- Turns a safety encoder from a truck's steering ring, so that the controller knows the wheel's angle.
- Ring: module 2, 110 teeth, 20° pressure angle, 28 mm wide; 132 mm between the axes.
- Encoder shaft: 10 mm, with a 3 mm key that stands 1.2 mm above it. The shaft reaches down to 2 mm above the ring's lower face.
- The encoder is fitted from above with the pinion on it, through a 50 mm bore. The bore starts 5 mm above the ring; the encoder's spigot ends 15 mm above the ring.
- Load: only the encoder's friction. The ring turns ±90° at up to 90°/s, both ways, all day.
- Lost motion falsifies the reading.
- 100 a year.

The axes fix the teeth: 2 × 132 / 2 − 110 = 22. Their tip diameter is 48 mm, so the pinion passes the 50 mm bore with 1 mm all round, and encoder and pinion go in as one unit.

With almost no load, C45 is strong enough without alloy or hardening. The blank is turned from bar, hobbed on its bore so that the teeth run true to the shaft, and then broached.

The teeth are 24 mm wide, 2 mm inside the ring's faces at each end. A 14 mm hub stands above them and ends 3 mm below the spigot. Its 36 mm diameter lies under the 39 mm root circle, so the hob runs out freely.

The keyway is 3.04 mm wide, a sliding fit. An M5 set screw in the hub, a quarter turn from the key, takes up the play and holds the pinion axially.

CAD program (CadQuery, mm):

```python
"""Encoder pinion, hub up. z = 0 is the lower face of its teeth, 2 mm above the ring's lower face."""

import math
import cadquery as cq

MODULE = 2
PINION_TEETH = 22
BACKLASH = 0.1
PINION_W = 24
PINION_HUB = 36
PINION_HUB_L = 14
MOTOR_SHAFT, ENCODER_SHAFT = 20, 10
KEYS = {MOTOR_SHAFT: (6, 3.5, 2.8), ENCODER_SHAFT: (3, 1.8, 1.4)}  # DIN 6885 A: width, depth in the shaft, depth in the hub
KEYWAYS = {MOTOR_SHAFT: 6.06, ENCODER_SHAFT: 3.04}  # the hubs' slots are D10, DIN 6885's sliding fit: every h9 key enters


def gear_outline(teeth):
    """Involute teeth of 20 degrees; one points along +x."""
    pitch = MODULE * teeth / 2
    base, root, tip = pitch * math.cos(math.radians(20)), pitch - 1.25 * MODULE, pitch + MODULE
    involute = lambda r: math.tan(math.acos(base / r)) - math.acos(base / r)
    half = lambda r: (math.pi * MODULE / 2 - BACKLASH) / (2 * pitch) + involute(pitch) - involute(r)
    spot = lambda r, angle: (r * math.cos(angle), r * math.sin(angle))
    step = 2 * math.pi / teeth
    outline = cq.Workplane("XY").moveTo(*spot(root, -half(base)))
    for i in range(teeth):
        mid = i * step
        outline = (
            outline.lineTo(*spot(base, mid - half(base)))
            .threePointArc(spot(pitch, mid - half(pitch)), spot(tip, mid - half(tip)))
            .lineTo(*spot(tip, mid + half(tip)))
            .threePointArc(spot(pitch, mid + half(pitch)), spot(base, mid + half(base)))
            .lineTo(*spot(root, mid + half(base)))
            .threePointArc(spot(root, mid + step / 2), spot(root, mid + step - half(base)))
        )
    return outline.close()


PINION_L = PINION_W + PINION_HUB_L
SET_SCREW_Z = PINION_W + PINION_HUB_L / 2
bore = ENCODER_SHAFT

width, depth = KEYWAYS[bore], KEYS[bore][2]
hub = cq.Workplane("XY").circle(PINION_HUB / 2).extrude(PINION_L)
keyway = cq.Workplane("XY").box(bore / 2 + depth, width, PINION_L, centered=(False, True, False))
set_screw = cq.Workplane("XZ", origin=(0, 0, SET_SCREW_Z)).circle(5 / 2).extrude(-PINION_HUB)

result = (
    gear_outline(PINION_TEETH)
    .extrude(PINION_W)
    .union(hub)
    .cut(cq.Workplane("XY").circle(bore / 2).extrude(PINION_L))
    .cut(keyway)
    .cut(set_screw)
)
```
